Design the driven pulley for a stone saw's spindle. The motor gives 18.5 kW at 1460 rpm, and up to 260 N m at its peak. Its shaft lies 1492 mm above the spindle and turns at the same speed. The belt is a banded four-rib SPB, 3550 mm long.

The spindle's seat is 52 mm in diameter, with a key 16 mm wide and 56 mm long that stands 4 mm proud. Measure along the shaft from the end of a sleeve, against which the pulley is clamped. The seat ends and an M50 thread starts at 79 mm; the locknut, 11 mm wide, has to finish before 97 mm. Below the axis a guard leaves 106 mm for pulley and belt.

Some wet dust gets in. The yearly number is 150.

Belt length and shaft distance fix the working diameter: (3550 - 2 x 1492) / π = 180 mm. For SPB grooves that means 187 mm outside. With the belt's back it reaches 96.5 mm from the axis, inside the guard.

The grooves have 34° between their flanks, which SPB needs up to a working diameter of 190 mm. The 38° of larger pulleys would be 4° too open here: the belt would bear on its lower edges only, and slip and wear early. GROOVE_ANGLE is half of that angle, 17°. The motor's pulley has the same working diameter, so I ask its designer for 34° too.

Four grooves at 19 mm pitch take 73.3 mm. I make the pulley 82 mm wide, which leaves 4.35 mm of rim at each side. It covers the start of the thread by 3 mm, so the locknut clamps the pulley and not the shoulder.

At peak torque the key presses with 260 N m / 26 mm = 10 kN on 40 x 4 mm, or 62 MPa. Cast iron stands that, and it wears well under a belt. The rim runs at only 14 m/s, so the body can stay a plain solid disc.

Continuous-cast bar needs no pattern. Grooves and bore are turned in one chucking so that they run true, and the keyway is cut last.

The model, in FreeCAD:

```python
"""Spindle pulley. z runs along the shaft toward the locknut, and the sleeve's end lies at z = 28."""

import math
import FreeCAD as App
import Part
from FreeCAD import Vector

PULLEY_AT = 28
PULLEY_W = 82
PULLEY_SEAT = 52
PULLEY_D, GROOVE_W, GROOVE_DEEP, GROOVE_PITCH, GROOVE_ANGLE, RIBS = 187, 16.3, 18, 19, 17, 4  # ISO 4183, section SPB; the half angle is 17 up to a working diameter of 190
PULLEY_KEY = (16, 10, 56, 6, 4.3)
LEAD_IN = 0.8


def block(xs, ys, zs):
    return Part.makeBox(abs(xs[1] - xs[0]), abs(ys[1] - ys[0]), abs(zs[1] - zs[0]), Vector(min(xs), min(ys), min(zs)))


def turned(profile):
    """Revolves (diameter, z) points about z."""
    points = [Vector(d / 2, 0, z) for d, z in profile]
    section = Part.Face(Part.makePolygon(points + points[:1]))
    return section.revolve(Vector(0, 0, 0), Vector(0, 0, 1), 360)


def keyway(key, d, z0, z1):
    return block((0, d / 2 + key[4]), (-key[0] / 2, key[0] / 2), (z0, z1))


GROOVE_ZS = [PULLEY_AT + PULLEY_W / 2 + (k - (RIBS - 1) / 2) * GROOVE_PITCH for k in range(RIBS)]
PULLEY_FRONT = PULLEY_AT + PULLEY_W


def vee(z, deep):
    """One SPB groove or rib as (diameter, z) corners."""
    foot = GROOVE_W / 2 - deep * math.tan(math.radians(GROOVE_ANGLE))
    return [(PULLEY_D, z - GROOVE_W / 2), (PULLEY_D - 2 * deep, z - foot), (PULLEY_D - 2 * deep, z + foot), (PULLEY_D, z + GROOVE_W / 2)]


PULLEY_RIM = [
    (PULLEY_D - 2 * LEAD_IN, PULLEY_AT),
    (PULLEY_D, PULLEY_AT + LEAD_IN),
    *(p for z in GROOVE_ZS for p in vee(z, GROOVE_DEEP)),
    (PULLEY_D, PULLEY_FRONT - LEAD_IN),
    (PULLEY_D - 2 * LEAD_IN, PULLEY_FRONT),
]

pulley = turned([
    (PULLEY_SEAT, PULLEY_AT + LEAD_IN),
    (PULLEY_SEAT + 2 * LEAD_IN, PULLEY_AT),
    *PULLEY_RIM,
    (PULLEY_SEAT + 2 * LEAD_IN, PULLEY_FRONT),
    (PULLEY_SEAT, PULLEY_FRONT - LEAD_IN),
])
pulley = pulley.cut(keyway(PULLEY_KEY, PULLEY_SEAT, PULLEY_AT, PULLEY_FRONT))

result = pulley
Part.show(result)
```
